Design the arm that carries a tracked flipper on a bomb disposal robot. It swings on the front axle, outboard of the flipper's belt. Datum: the axle, and the arm's inboard face.

- At the axle, a hub with a 44 mm pilot and a 78 mm flange on the outboard side; six M6 on a 62 circle.
- A fork holds the tip wheel 435 out. Its six M5 screws are at (200, ±48), (258, ±40) and (316, ±32), and it must slide 2 mm in and 6 out to tension the belt. A jack block hangs inboard on two M5 at (356, ±12).
- The belt's edge runs 1 mm inboard of the face and its mid-plane 28. A 238 mm wheel turns 2 mm inboard, round the axle.
- The tip wheel's outer half, 111 mm across, must come off outward.

One arm may take the full 450 N m of the drive, 600 N of belt pull, and 100 N sideways at the tip. Mud and kerbs. 200 a year.

In its own plane the plate has strength to spare: 450 N m over 435 mm is about 1 kN at the tip. Sideways bending sets the thickness. The belt pulls 600 N well inboard of the plate and bends it inboard, which leans the tip wheel and makes the belt wander. The plate can't rub on the belt's edge, as it lies inside the loop, over 20 mm from either run. The nearest thing that turns in front of it is the big wheel, 2 mm away, and there, next to the hub, it bends least. I take 12 mm of 7075; at 8 mm it would bend (12/8)³ = 3.4 times as far.

It is milled from plate, from both faces. The outline tapers from an 85 mm radius at the axle to the fork. A tapered window takes out the middle, and pockets in the inboard face leave a 2 mm skin round the nose, which carries little.

The hub's screws are countersunk from inboard, so the big wheel clears them. The fork's screws sit in slots 8 mm longer than wide, which gives the belt's take-up. A hollow of 64 mm radius at the end lets the tip wheel's outer half pass.

The model, in CadQuery:

```python
"""Flipper plate."""

from math import acos, atan2, cos, hypot, sin
import cadquery as cq

SIDES = (1, -1)
LEAD_IN = 0.5
PITCH = {3: 0.5, 4: 0.7, 5: 0.8, 6: 1, 8: 1.25, 10: 1.5}
CORE = {3: 2.5, 4: 3.3, 5: 4.2, 6: 5, 8: 6.8, 10: 8.5}
CLEAR = {3: 3.4, 4: 4.5, 5: 5.5, 6: 6.6, 8: 9, 10: 11}
COUNTERBORE = {3: 6.5, 4: 8, 5: 10, 6: 11, 8: 15}
SUNK_HEAD = {3: 6.72, 4: 8.96, 5: 11.2, 6: 13.44, 8: 17.92}

SPINDLE_PILOT = 44
JACK_HOLES = (12, -12)
FLIPPER_L = 435.37
FLIPPER_PLATE_T = 12
FLIPPER_NOSE = 85
FLIPPER_END = (378, 36)
FLIPPER_WINDOW = ((112, 35), (325, 7))
FLIPPER_SCREWS = [(u, s * v) for u, v in ((200, 48), (258, 40), (316, 32)) for s in SIDES]
FORK_TRAVEL = (-2, 6)
FORK_JACK = 356
FLIPPER_NOTCH, FLIPPER_SEAT, FLIPPER_RECESS = 64, 3, 2  # the plate's end is hollowed round the tip wheel, and its screws and window lie sunk
FLIPPER_HUB_D = 78
FLIPPER_HUB_SCREWS = (62, 6)  # bolt circle, count


def mirrored(half):
    """An outline that is symmetric about X, from its half with y > 0."""
    return [*half, *((x, -y) for x, y in reversed(half))]


def block(half, height):
    """A prism on XY, from the half of its outline with y > 0."""
    return cq.Workplane("XY").polyline(mirrored(half)).close().extrude(height)


(start, wide), (end, narrow) = FLIPPER_WINDOW
reach, bearing = hypot(*FLIPPER_END), atan2(FLIPPER_END[1], FLIPPER_END[0])
touch = bearing + acos(FLIPPER_NOSE / reach)
touch_x, touch_y = FLIPPER_NOSE * cos(touch), FLIPPER_NOSE * sin(touch)

plate = (
    cq.Workplane("XY")
    .moveTo(touch_x, touch_y)
    .lineTo(FLIPPER_END[0], FLIPPER_END[1])
    .lineTo(FLIPPER_END[0], -FLIPPER_END[1])
    .lineTo(touch_x, -touch_y)
    .threePointArc((-FLIPPER_NOSE, 0), (touch_x, touch_y))
    .close()
    .extrude(FLIPPER_PLATE_T)
    .edges("|Z and >X")
    .fillet(4)
)
plate = plate.cut(cq.Workplane("XY").center(FLIPPER_L, 0).circle(FLIPPER_NOTCH).extrude(FLIPPER_PLATE_T))

recess = block([(start - 14, wide + 10), (end + 22, narrow + 8)], FLIPPER_RECESS).edges("|Z").fillet(12)
plate = plate.cut(recess.translate((0, 0, FLIPPER_PLATE_T - FLIPPER_RECESS)))
plate = plate.cut(block([(start, wide), (end, narrow)], FLIPPER_PLATE_T).edges("|Z").fillet(5))

travel = FORK_TRAVEL[1] - FORK_TRAVEL[0]
slots = [(x + sum(FORK_TRAVEL) / 2, y) for x, y in FLIPPER_SCREWS]
for width, depth in ((CLEAR[5], FLIPPER_PLATE_T), (COUNTERBORE[5], FLIPPER_SEAT)):
    plate = plate.cut(
        cq.Workplane("XY", origin=(0, 0, FLIPPER_PLATE_T))
        .pushPoints(slots)
        .slot2D(travel + width, width)
        .extrude(-depth)
    )

# the nose carries nothing, and is hollow
nose = (
    cq.Workplane("XY")
    .circle(FLIPPER_NOSE - 4)
    .circle(FLIPPER_HUB_D / 2 + 3)
    .extrude(FLIPPER_PLATE_T - 2)
    .cut(block([(-10, 38), (40, FLIPPER_NOSE), (FLIPPER_NOSE, FLIPPER_NOSE)], FLIPPER_PLATE_T - 2))
    .edges("|Z")
    .fillet(7)
)
plate = plate.cut(nose)
plate = plate.cut(block([(52, 16), (start - 20, wide)], FLIPPER_PLATE_T - 2).edges("|Z").fillet(7))

# blind threads, drilled three pitches deeper
plate = (
    plate.faces("<Z")
    .workplane(origin=(0, 0, 0))
    .pushPoints([(FORK_JACK, y) for y in JACK_HOLES])
    .cboreHole(CORE[5], 5, 7, 7 + 3 * PITCH[5])
)
plate = (
    plate.faces(">Z")
    .workplane(origin=(0, 0, 0))
    .cskHole(SPINDLE_PILOT, SPINDLE_PILOT + 2 * LEAD_IN, 90)
)
plate = (
    plate.faces("<Z")
    .workplane(origin=(0, 0, 0))
    .polarArray(FLIPPER_HUB_SCREWS[0] / 2, 0, 360, FLIPPER_HUB_SCREWS[1])
    .cskHole(CLEAR[6], SUNK_HEAD[6], 90)
)

result = plate
```
